Coarse focus knob for a microscope, one on each flank. Distances run along the axis from the outer face of the brass hub that carries it.

- Hub: 48 mm across for 6 mm inward, then up to 54.5 mm. It has three M2 threads on radius 21.5 at 90, 210 and 330°.
- The knob covers the gears on the hub: three wheels of 19.3 mm on radius 12.2 at 0, 60 and 120°, and a plate that ends 14.9 mm out.
- A 4 mm shaft passes through to a fine knob, whose rim turns 17.5 mm out. Its friction washer, 9 mm across, bears on the coarse knob 17 mm out.
- Inward, a setting ring of 67 mm ends at 13.5 mm and must stay within reach.
- Turning takes 0.72 N m. Users may force it with 2 N m.
- Bare fingers or gloves; wiped with alcohol.
- Two a stand, 1,200 a year, preferably one design for both sides.

At 1,200 a year, with a hollow shape and finger grips, the knob is moulded in ABS. One mould does for left and right.

It is a cup 30 mm long that tapers from 62 to 56 mm. At the large end, 0.72 N m needs 0.72/0.031 = 23 N from the fingers. The taper also frees the part from the mould, as do the 18 flutes, which run out at both ends. They are 0.8 mm deep in a 2.4 mm wall.

Three slim bosses reach 15 mm down from the roof to the hub's face. At 4.8 mm across they pass the gear wheels with 0.5 mm to spare. Forced with 2 N m, each takes 2/(3 x 0.0215) = 31 N. Clamped at both ends, it bends with 31 x 7.5/7.8 = 30 MPa, which ABS stands.

Six ribs, 0.1 mm clear of the hub's rim, centre the knob, so the screws need not. The roof is 2 mm thick, 0.1 mm above the gear plate, and its flat outside is the track of the friction washer.

The part in CadQuery (millimetres):

```python
"""Coarse knob. z = 0 is its open end, 13 mm inward of the hub's outer face; z runs outward.

COARSE_S and HUB_S are places along the shaft, from the middle of the stand.
"""

import cadquery as cq
from math import atan2, cos, degrees, hypot, radians, sin


def polar(r, angle, *z):
    return (r * cos(radians(angle)), r * sin(radians(angle)), *z)


CLEAR = {2: 2.4, 2.5: 2.9, 3: 3.4, 4: 4.5, 5: 5.5, 6: 6.6, 8: 9}
COARSE_D = 62
COARSE_TIP_D = 56
COARSE_S = 90
COARSE_L = 30
HUB_S = 91
HUB_L = 12
HUB_D = 48
HUB_FACE = HUB_S + HUB_L
KNOB_SCREWS = [polar(21.5, a) for a in (90, 210, 330)]


def cones(places, d0, d1, length):
    """Upright cones at the points of a workplane."""
    cone = cq.Solid.makeCone(d0 / 2, d1 / 2, length)
    return places.eachpoint(lambda loc: cone.moved(loc))


r, tip, seat, roof = COARSE_D / 2, COARSE_TIP_D / 2, HUB_FACE - COARSE_S, COARSE_L - 2
feet = cq.Workplane("XY", origin=(0, 0, seat)).pushPoints(KNOB_SCREWS)

rib = (
    cq.Workplane("XZ")
    .polyline([(HUB_D / 2 + 0.3, seat - 5), (r - 2.3, seat - 5), (tip - 1.6, roof), (22.5, roof), (22.8, seat), (HUB_D / 2 + 0.1, seat)])
    .close()
    .extrude(1, both=True)
    .intersect(
        cq.Workplane("YZ")
        .polyline([(-0.5, seat - 5), (0.5, seat - 5), (0.7, roof), (-0.7, roof)])
        .close()
        .extrude(r)
    )
)

profile = (
    cq.Sketch()
    .polygon([(r - 2.4, 0), (r, 0), (tip, COARSE_L), (2.3, COARSE_L), (2.3, roof), (tip - 2.2, roof), (r - 2.4, 0)])
    .vertices(cq.selectors.NearestToPointSelector((tip, COARSE_L, 0)))
    .fillet(2.5)
    .reset()
    .vertices(cq.selectors.NearestToPointSelector((tip - 2.2, roof, 0)))
    .fillet(1)
    .reset()
)
part = cq.Workplane("XZ").placeSketch(profile).revolve(360, (0, 0, 0), (0, 1, 0))

# ribs that centre on the hub, and bosses that seat on it
ribs = cq.Workplane("XY").polarArray(0, 0, 360, 6).eachpoint(lambda loc: rib.val().moved(loc))
part = part.union(ribs)


def joins_wall(edge):
    """Whether an edge is where a rib's side or lower end meets the wall."""
    c = edge.Center()
    return seat - 5.1 < c.z < 20 and 26.5 < hypot(c.x, c.y) < 28


part = part.edges().filter(joins_wall).fillet(0.5)
part = (
    part.union(cones(feet, 4.5, 4.8, roof - seat))
    .edges()
    .filter(lambda e: e.geomType() == "CIRCLE" and abs(e.radius() - 2.4) < 0.01)
    .fillet(0.5)
)

flute = (
    cq.Workplane("XY")
    .cylinder(3 * COARSE_L, 3)
    .rotate((0, 0, 0), (0, 1, 0), -degrees(atan2(r - tip, COARSE_L)))
)
flutes = cq.Workplane("XY").polarArray(r + 2.2, 10, 360, 18).eachpoint(lambda loc: flute.val().moved(loc))
part = part.cut(flutes)

part = part.cut(cones(feet, CLEAR[2] + 0.3, CLEAR[2], roof - seat))
# Seats for ISO 10642 heads.
part = (
    part.copyWorkplane(cq.Workplane("XY", origin=(0, 0, COARSE_L)))
    .pushPoints(KNOB_SCREWS)
    .cskHole(CLEAR[2], 2.24 * 2, 90, COARSE_L - roof)
)

result = part
```
